- Keeps the free end of a sliding steel shaft off the wall of the tube around it, in a telescopic drive shaft.
- Tube: 16 mm bore, hard-anodised aluminium.
- Shaft: 13 mm, ending in a tip 10 mm across and 6 mm long. An M8 screw with a 14 mm head seats on the end of that tip.
- Stroke up to 332 mm, several times a second, without grease.
- At full extension a steel washer, 13.3 mm bore, lands on the guide from the shaft's side. A polyurethane ring backs the washer. In an accident that carries up to 1.5 kN, and about 3 kN for the millisecond in which it stops the tube, which weighs 0.23 kg with its fittings and comes at 2.6 m/s.
- The guide goes into the tube screw end first, and is renewed in service.
- 200 a year.

It must slide dry on anodised aluminium and now and then take a blow, so it is acetal. At 200 a year it is turned from rod; a mould wouldn't pay.

The outside is 15.7 mm, which leaves 0.3 mm of play in the tube. The bore is 10.1 mm, on the 10 mm tip. I make it 5.9 mm long on the 6 mm tip: the screw then tightens against steel, and the plastic is held with 0.1 mm of play and never squeezed.

When the washer lands, it bears on the ring between 13.3 mm and the guide's edge chamfer at 15.3, which is 45 mm². At 1.5 kN that is 33 MPa, about half of what acetal yields at. The tube brings 0.8 J besides; taken up in another millimetre of squeeze, that lifts the force to about 3 kN for a moment, or 67 MPa, which is where acetal yields. The guide's edge may then be crushed, so after such an accident the guide is renewed before the shaft runs again. The screw's head lies behind it and is wider than the washer's bore, so the shaft stays caught even if the guide breaks.

A 0.5 mm chamfer on the screw's side leads it into the tube.

The model, in build123d:

```python
"""Shaft guide. Keeps the spline's tip off the middle tube's wall; at the end of the slide its top meets the catch washer."""

from build123d import *

LEAD = 0.5
TIP_D = 10
GUIDE_D = 15.7
GUIDE_L = 5.9
BELOW = (Align.CENTER, Align.CENTER, Align.MAX)


def outline(corners):
    """A polygon of (x, y) or (x, y, corner radius)."""
    with BuildSketch() as sketch:
        Polygon(*[c[:2] for c in corners], align=None)
        for c in corners:
            if len(c) > 2 and c[2] > 0:
                fillet(sketch.vertices().sort_by_distance(c[:2])[0], c[2])
    return sketch.sketch


def revolve_profile(profile, mode=Mode.ADD):
    """Turns (radius, z) corners about Z."""
    revolve(Plane.XZ * outline(profile), Axis.Z, mode=mode)


def hole(d, depth, lead=0):
    """A hole down from each current location, with a lead-in."""
    Cylinder(d / 2, depth, align=BELOW, mode=Mode.SUBTRACT)
    if lead:
        Cone(d / 2, d / 2 + lead, lead, align=BELOW, mode=Mode.SUBTRACT)


r = GUIDE_D / 2
with BuildPart() as guide:
    revolve_profile([(0, 0), (r - 0.2, 0), (r, -0.2), (r, LEAD - GUIDE_L), (r - LEAD, -GUIDE_L), (0, -GUIDE_L)])
    hole(TIP_D + 0.1, GUIDE_L, LEAD)

result = guide.part
```
